A small toy quadcopter holds its height by an air-pressure sensor, and the wash of its own propellers upsets the reading. This part shields the sensor from moving air but must let slow changes of pressure through.

The sensor is a chip under 3 mm square and about 1 mm high, on the underside of a level circuit board. Measured from its centre, a lamp socket begins 3.3 mm to one side and a motor socket 3.9 mm ahead. Below the board there are 7.9 mm of free height down to the cover. The sensor's port faces down and must not be blocked or soiled. The part weighs next to nothing and carries no load, but has to stay put in a crash. It is fitted by hand, one per craft, 200,000 a year.

Open-cell foam does both jobs: it slows a gust and lets the still pressure through. The pad is blanked from strip on a steel-rule die, the natural way to make a small flat piece of foam.

It is 5 mm square. That leaves at least 1 mm all round the chip for adhesive, so the glue stays at the edges and off the port, and it still clears the nearest socket by 0.8 mm. The 3 mm thickness lets the foam bulge over the chip and keep a good layer in front of it, well short of the cover.

The corners are rounded by 0.5 mm. A square has no wrong way round, which suits a piece this small that is placed by hand.

The model, in CadQuery:

```python
"""Barometer pad."""

import cadquery as cq

PAD_W, PAD_T, PAD_R = 5, 3, 0.5

result = (
    cq.Workplane("XY")
    .rect(PAD_W, PAD_W)
    .extrude(PAD_T)
    .edges("|Z")
    .fillet(PAD_R)
)
```
